A compression spring in the rover's front suspension is 69 mm free and only 12 mm across, so it would buckle on its own. Design the rod that runs through it.

One end is held in a swivelling block: an M4 thread, entered from a seat 3 mm in front of that block's pin, with 8 mm of rod in it and a 2 mm lock nut on the seat. The other end slides through a 4.2 mm hole in a second block, which reaches 6 mm beyond its own pin. Two spring collars with 4.2 mm bores sit on the rod, the first against the nut.

The pins move between 53.5 and 76.3 mm apart, and the rod must never leave the second block. At the shortest setting 45 mm is free beyond that block's pin. The spring's force passes through the blocks, so the rod only guides. Dust and damp; ten a year.

The rod only keeps spring and collars in line, so plain 4 mm bright bar is enough, and its drawn surface is left as the sliding face. Stainless 303 resists the damp and threads easily.

Length follows from the long setting. The rod starts 5 mm behind the first pin and must pass 6 mm beyond the second at 76.3 mm, which makes 87.3 mm. At 99 mm it still stands 11.7 mm out of the block. At the short setting it reaches 40.5 mm past the pin, inside the 45 allowed.

The M4 thread is 11 mm long: 8 in the block, 2 for the nut and 1 over. A relief 1.5 mm wide and 3 mm in diameter ends it, hidden under the first collar. The sliding end has a 0.5 mm chamfer, so that collars and block go on without scraping.

CAD program (build123d, mm):

```python
"""Spring rod."""

from build123d import *

ROD_L = 99
ROD_THREAD = 11
SPRING_ROD = [(0, 0), (1.5, 0), (2, 0.5), (2, ROD_THREAD), (1.5, ROD_THREAD), (1.5, ROD_THREAD + 1.5), (2, ROD_THREAD + 1.5), (2, ROD_L - 0.5), (1.5, ROD_L), (0, ROD_L)]


def outline(corners):
    """A face through corners (x, y) or (x, y, radius)."""
    area = sum(a[0] * b[1] - a[1] * b[0] for a, b in zip(corners, [*corners[1:], corners[0]]))
    with BuildSketch() as face:
        Polygon(*[c[:2] for c in corners[::1 if area > 0 else -1]], align=None)
        for x, y, *radius in corners:
            if radius:
                fillet(face.vertices().sort_by_distance((x, y, 0))[0], radius[0])
    return face.sketch


def turned(profile):
    """Revolves corners (radius, z) into the part being built."""
    revolve(Plane.XZ * outline(profile), Axis.Z)


with BuildPart() as rod:
    turned(SPRING_ROD)

result = rod.part
```
